200 a year: a tray for the wafer sensor's electronics, which ride in a box beside the hub of a wafer robot. In mm, x counts from the turning axis along the reach, y to its left.
- Hub drum: wall from radius 52.5 to 65.5, with a slot 5.2 high and 28 wide between its round ends. M3 screws come down into the slot at (56.8, ±9) and (57.5, 0). A fixed rim of radius 52 stands inside.
- Sheet cover: inner faces at x 70 and 117.5, y ±84. M2.5 screws enter at x 87 in both ends and at y ±33 in the outer side, 2.5 above its lower edge. The side toward the drum has an opening at y ±16, 5.5 high from that edge.
- M3 screws from above: amplifier (86, 13), (86, 29); terminal block (94, -67), (113, -67); cable duct (78, 57), (88, 57); cable post (72, -3). The hub's earth lug sits under the head of the duct's screw at (78, 57), and the tray passes the earth on to drum and cover.

The hub turns at 360°/s. Someone may press on the outer edge with 50 N. ISO class 3 air.

The tray is one flat plate: a floor of 47.3 x 168 mm that fills the cover, and a 28 mm wide tab that enters the drum's slot. One piece needs no bracket between box and hub.

I make it 5 mm thick. The cover's M2.5 screws thread into its edges, and 1.25 mm of metal remains above and below them. The same thickness gives the M3 screws of amplifier, terminal block, duct and post full threads, without nuts underneath.

The tab is the weak place. With 50 N on the outer edge, 61 mm from its three screws, the section through their holes sees 50 x 61 / ((28 - 9) x 5² / 6) = 39 MPa, far below what 6061-T6 bears.

The tab ends at x = 53, so it passes the fixed rim with 1 mm to spare. Its corners have 1.5 mm radii, also where it joins the floor.

The tray is milled from 6061 plate, with the edge threads tapped in a jig, and then anodised, with all threads plugged and the tab's upper face masked. Anodising insulates, and these places carry the earth: from the duct's screw into the tray, through the cover's screws to the cover, which must be bare under their heads, and through the roof of the drum's slot, which must be bare too, to the drum.

The part in CadQuery (millimetres):

```python
"""Sensor tray."""

import cadquery as cq

PITCH = {2.5: 0.45, 3: 0.5, 4: 0.7, 5: 0.8, 6: 1.0, 8: 1.25}
BOX_X0 = 69
BOX_X1 = 118.5
BOX_L = 170
BOX_T = 1
TRAY_T = 5
TAB_W = 28
BOX_END_SCREW_X, BOX_SIDE_SCREW_Y = 87, 33
TAB_X, TAB_HOLES = 53, ((56.8, -9), (57.5, 0), (56.8, 9))
DUCT_HOLES, AMPLIFIER_HOLES, TERMINAL_HOLES, TIE_HOLE = ((78, 57), (88, 57)), ((86, 13), (86, 29)), ((94, -67), (113, -67)), (72, -3)
LEFT = (-1, 0, 0)


def slab(x0, x1, width):
    return (
        cq.Workplane("XY")
        .box(x1 - x0, width, TRAY_T, centered=(False, True, False))
        .translate((x0, 0, 0))
    )


def drill(point, way, d, depth):
    return cq.Workplane(cq.Plane(origin=point, normal=way)).circle(d / 2).extrude(depth)


def tap(point, way, m, depth):
    """A blind thread; the core drill goes three pitches further."""
    return drill(point, way, m, depth).union(
        drill(point, way, m - PITCH[m], depth + 3 * PITCH[m])
    )


BOX_SCREWS = [((BOX_END_SCREW_X, s * BOX_L / 2, TRAY_T / 2), (0, -s, 0)) for s in (-1, 1)] + [((BOX_X1, s * BOX_SIDE_SCREW_Y, TRAY_T / 2), LEFT) for s in (-1, 1)]


def make_sensor_tray():
    tray = (
        slab(BOX_X0 + BOX_T + 0.2, BOX_X1 - BOX_T, BOX_L - 2 * BOX_T)
        .union(slab(TAB_X, BOX_X1 - BOX_T, TAB_W))
        .edges("|Z")
        .filter(lambda e: abs(e.Center().y) < TAB_W)
        .fillet(1.5)
    )
    holes = (
        cq.Workplane("XY")
        .pushPoints([*TAB_HOLES, *DUCT_HOLES, *AMPLIFIER_HOLES, *TERMINAL_HOLES, TIE_HOLE])
        .circle(3 / 2)
        .extrude(TRAY_T)
    )
    tray = tray.cut(holes)
    for at, way in BOX_SCREWS:
        tray = tray.cut(tap(at, way, 2.5, 7))
    return tray


result = make_sensor_tray()
```
